A gas spring helps a robot's shoulder, and its rear end needs an anchor on the turning column. Positions are from the column's axis and the floor: x sideways, y rearward.

The column offers a milled face at z = 328, with M12 threads at x = 113, 214 and 262, each at y = 212 and 308, and two 12 mm dowels standing at x = 238, y = 236 and 284.

The spring swings on a 40 mm pin along x, at y = 250, z = 480. It pushes at x = 222 with up to 32 kN, always rearward and 6 to 25° downward. Its eye, 132 across, begins at x = 188; its barrel, 134 across, begins 70 ahead of the pin. The pin's 54 mm head needs a flat face on the far side.

Stay within x = 90 to 295 and y = 180 to 345. Indoors, coolant mist. We need 300 a year.

The pin is overhung, so the bracket is a thick post beside the eye on a broad sole. I cast it in ductile iron in sand: post, sole and fillets come in one piece, and only the sole, pin bore, its two faces and the holes are machined.

The post runs from x = 127 to 185, which leaves 3 mm to the eye. It is 104 long at its foot and 84 at the pin. Bending at the foot is 32 kN × 128 mm over a section of 56 × 101, about 43 MPa; the eye's 66 mm offset adds about 28 in twist.

The sole is 24 thick. Screw heads sink 12 into it and bear on the other 12. Without friction, and with the thrust 16 mm to their side, the two dowels take about 19 kN each, 170 MPa in shear. Their holes are 12.03, so the bracket slides on; the load always pushes one way, so this play never rattles.

CAD program (CadQuery, mm):

```python
"""Balancer bracket."""

import math
import cadquery as cq

CLEARANCE = 13.5
COUNTERBORE = (20, 12)  # diameter, depth
STOCK = 3  # machining allowance on castings
LEAD_IN = 0.8  # chamfer at the mouth of a milled seat
DOWEL_PLAY = 0.03
DRAFT = 1.5
SLOPE = math.tan(math.radians(DRAFT))

WING = (-10, 286, 186, 334, 328)  # x from and to, y from and to, top
PIVOT_BACK = 250
PIVOT_HIGH = 480
PIN_D = 40
BRACKET_PLATE = (100, 284, 190, 330, 24)  # x from and to, y from and to, thickness
POST = (127, 185, 104, 84)  # x from and to, width at the foot and over the pin
BRACKET_BOLTS = [(x, y) for x in (214, 262) for y in (212, 308)] + [(113, y) for y in (212, 308)]
BRACKET_PINS = [(238, 236), (238, 284)]  # they take the balancer's thrust
POST_SEAT = 72

x0, x1, y0, y1, thick = BRACKET_PLATE
far, near, foot, crown = POST
low = WING[4]
top = low + thick


def plate_outline(height):
    """The drafted plate's outline at a height above its widest level."""
    taper = 2 * SLOPE * height
    return cq.Sketch().rect(x1 - x0 - taper, y1 - y0 - taper).vertices().fillet(8)


plate = (
    cq.Workplane("XY", origin=((x0 + x1) / 2, (y0 + y1) / 2, low))
    .placeSketch(
        plate_outline(STOCK),
        plate_outline(STOCK + thick).moved(cq.Location(cq.Vector(0, 0, thick))),
    )
    .loft(ruled=True)
)

post = (
    cq.Workplane("YZ", origin=(far + 1, PIVOT_BACK, 0))
    .moveTo(crown / 2, PIVOT_HIGH)
    .threePointArc((0, PIVOT_HIGH + crown / 2), (-crown / 2, PIVOT_HIGH))
    .lineTo(-foot / 2, low + 5)
    .lineTo(foot / 2, low + 5)
    .close()
    .extrude(near - far - 2)
)

boss = (
    cq.Workplane("YZ", origin=(far, PIVOT_BACK, PIVOT_HIGH))
    .circle(POST_SEAT / 2 - 2)
    .extrude(near - far)
)

# the post's foot is rounded into the top of the plate
bracket = (
    plate.union(post)
    .edges(
        cq.selectors.BoxSelector(
            (far, PIVOT_BACK - foot / 2 - 1, top - 1),
            (near, PIVOT_BACK + foot / 2 + 1, top + 1),
            boundingbox=True,
        )
    )
    .fillet(4)
    .union(boss)
)

# pin bore, with a lead-in at its mouth
bracket = (
    bracket.copyWorkplane(cq.Workplane("YZ", origin=(near, PIVOT_BACK, PIVOT_HIGH)))
    .pushPoints([(0, 0)])
    .hole(PIN_D)
    .edges(
        cq.selectors.BoxSelector(
            (near - 1, PIVOT_BACK - PIN_D / 2 - 1, PIVOT_HIGH - PIN_D / 2 - 1),
            (near + 1, PIVOT_BACK + PIN_D / 2 + 1, PIVOT_HIGH + PIN_D / 2 + 1),
            boundingbox=True,
        )
    )
    .chamfer(LEAD_IN)
)

# bolts and dowels
bracket = (
    bracket.copyWorkplane(cq.Workplane("XY", origin=(0, 0, top)))
    .pushPoints(BRACKET_BOLTS)
    .cboreHole(CLEARANCE, *COUNTERBORE)
    .copyWorkplane(cq.Workplane("XY", origin=(0, 0, top)))
    .pushPoints(BRACKET_PINS)
    .hole(12 + DOWEL_PLAY)
)

result = bracket
```
